An aileron steers a small survey drone in roll, and continues the shape of its wing. Datum, in mm: the inner end of the hinge line; x outward along it, y aft, z up.

- The wing's recess runs from x −1.2 to 421.8. Its front face is at y −1.6 and leans forward by 8° above and below.
- The wing is 17.5 thick at the inner end of the hinge and 13.9 at the outer. It ends 57 and 43 behind the hinge, 3 thick.
- Three hinge pins, ⌀2.9, reach 15 into the aileron at x 28, 210 and 393.
- A control horn is glued in from below at x 160. Its foot is 30 × 20, from y 7 to 27, with its top at z −1. Its web, 2 thick, runs down and forward from the foot's front edge at z −4 to y −1.5 at z −13.5.
- Swing ±20°. A stalled servo puts 0.34 N m into the horn.
- Outdoors, −10 to 55 °C. 200 right-hand ones a year.

With a thickness of only 14 to 17.5 mm, the aileron is left solid. It is moulded in EPO foam, which is light and bonds to pins and horn.

The nose has a 3.4 mm land at the hinge line and falls back by 21° above and below. With the wing's own 8° the faces have 29° between them, so a swing of 20° stays clear. The land's corner moves forward by only 0.6 mm, inside the 1.6 gap. The aileron is 420.6 long, which leaves 1.2 at each end.

The horn's seat is 30.4 × 20.4, for glue. The seat alone would not let the horn go home: its web leans forward out of the foot, and at the skin would run about 3 mm into the foam ahead. So a slot takes the web: 2.4 wide at x 160, from the seat out through the nose, open below, with its roof at z −4. If it ended just ahead of the web, only 1 mm of foam would be left there. At a stalled servo its foot presses the foam with 340 / (30 × 20² / 6) = 0.17 MPa, which is to be tested on the foam. Three ⌀3 holes, 16 deep, take the pins. They cross the mould's draw, so they are drilled in a jig.

The model, in FreeCAD:

```python
"""Right aileron.

Built in its place on the aircraft: x runs along the left wing, y aft from the wing's leading edge, z up.
The brief's datum lies at x -480, y 180.6, z 167.2. Its x runs outward, so toward -x here, and 3 degrees forward;
its y falls by 5 degrees on the way aft.
"""

import math
import FreeCAD as App
import Part
from FreeCAD import Vector

PLAY = 0.2  # round what is glued into foam, and between printed pieces
CAMBER = 0.04  # share of the chord
EDGE = 3  # thickness of trailing edges
ROOT_X = 100
BAND_OUT = 317
WING_ROWS = [(ROOT_X, -3, 170, 262, 159, 34), (BAND_OUT, 3, 170, 251, 159, 32), (950, 31, 165, 198, 158, 21.5)]
HINGE_SHARE, AILERON_FROM, AILERON_TO, AILERON_HORN = 0.75, 480, 900, 640
NOSE_BEVEL = 20
HINGE_D, HINGE_LONG = 3, 15
HORN_FOOT = (30, 20, 7)  # wide, long, from the hinge: a stalled servo presses the foam with under 0.2 MPa
HORN_WEB = (2, -4)  # thickness, z of its top; it leans forward out of the foot


def blend(rows, at):
    """The row at that place, on straight lines between the given rows."""
    low, high = next(((a, b) for a, b in zip(rows, rows[1:]) if at <= b[0]), rows[-2:])
    share = (at - low[0]) / (high[0] - low[0])
    return tuple(a + (b - a) * share for a, b in zip(low, high))


def wing_section(row):
    """A NACA four-digit section with a blunt trailing edge, across the wing at the row's x."""
    x, front, front_z, back, back_z, depth = row
    chord = back - front

    def point(turn):
        u = (1 - math.cos(turn)) / 2
        half = 5 * depth * (0.2969 * math.sqrt(u) - 0.126 * u - 0.3516 * u ** 2 + 0.2843 * u ** 3 - 0.1036 * u ** 4) + EDGE / 2 * u
        arch = CAMBER * chord * (1 - ((u - 0.4) / (0.4 if u < 0.4 else 0.6)) ** 2)
        return Vector(x, front + chord * u, front_z + (back_z - front_z) * u + arch + math.copysign(half, turn))

    turns = [math.pi * (1 - k / 12) for k in range(25)]
    turns = [t * (1 - 0.3 * (t / math.pi) ** 2 * (1 - abs(t) / math.pi) ** 0.5) for t in turns]
    points = [point(t) for t in turns]
    skin = Part.BSplineCurve()
    skin.interpolate(Points=points, Parameters=[float(k) for k in range(25)])
    return Part.Wire([skin.toShape(), Part.makeLine(points[-1], points[0])])


def wing_between(inner, outer):
    """The straight part of the left wing between two stations."""
    return Part.makeLoft([wing_section(blend(WING_ROWS, x)) for x in (inner, outer)], True, True)


def block(x0, x1, y0, y1, z0, z1):
    return Part.makeBox(x1 - x0, y1 - y0, z1 - z0, Vector(x0, y0, z0))


def across(profile, x0, x1):
    """A side view (y, z) drawn out from x0 to x1."""
    points = [Vector(x0, y, z) for y, z in profile]
    return Part.Face(Part.makePolygon(points + points[:1])).extrude(Vector(x1 - x0, 0, 0))


def camber_point(x, share):
    _, front, front_z, back, back_z, _ = blend(WING_ROWS, x)
    arch = CAMBER * (back - front) * (1 - ((share - 0.4) / (0.4 if share < 0.4 else 0.6)) ** 2)
    return Vector(x, front + (back - front) * share, front_z + (back_z - front_z) * share + arch)


def hinge_frame(start, end, share, aft):
    """At the horn on the hinge line: x along the hinge, y aft, z away from the linkage."""
    along = (end - start).normalize()
    up = along.cross(aft).normalize()
    return App.Placement(start + (end - start) * share, App.Rotation(along, up.cross(along), up, "XZY"))


def control():
    """The aileron's frame, its two ends along the hinge, and where its hinges sit."""
    start, end = (camber_point(x, HINGE_SHARE) for x in (AILERON_FROM, AILERON_TO))
    share = (AILERON_HORN - AILERON_FROM) / (AILERON_TO - AILERON_FROM)
    aft = camber_point(AILERON_HORN, HINGE_SHARE) - camber_point(AILERON_HORN, 0.5)
    count = 3
    length = (end - start).Length
    first, last = -share * length, (1 - share) * length
    frame = hinge_frame(start, end, share, aft)
    return frame, first, last, [first + 28 + k * (length - 56) / (count - 1) for k in range(count)]


def make_left_aileron():
    """Outer body, with its nose bevelled both ways, less the seat for the horn, with a slot for its web out through the nose,
    and less the holes drilled for the hinge points."""
    frame, first, last, places = control()
    lean, land = 30 * math.tan(math.radians(NOSE_BEVEL)), HINGE_D / 2 + 0.2
    outline = across([(0, land), (0, -land), (lean, -30), (100, -30), (100, 30), (lean, 30)], first, last)
    body = wing_between(AILERON_FROM - 20, AILERON_TO + 20).common(outline.transformed(frame.toMatrix()))

    wide, long, start = HORN_FOOT
    thick, top = HORN_WEB
    pockets = [block(-wide / 2 - PLAY, wide / 2 + PLAY, start - PLAY, start + long + PLAY, -30, -1),
               block(-thick / 2 - PLAY, thick / 2 + PLAY, -1, start, -30, top)]
    holes = [Part.makeCylinder(HINGE_D / 2, HINGE_LONG + 2, Vector(x, -1, 0), Vector(0, 1, 0)) for x in places]
    for tool in pockets + holes:
        body = body.cut(tool.transformed(frame.toMatrix()))
    return body.removeSplitter()


shape = make_left_aileron()

result = shape.mirror(Vector(0, 0, 0), Vector(1, 0, 0))
Part.show(result)
```
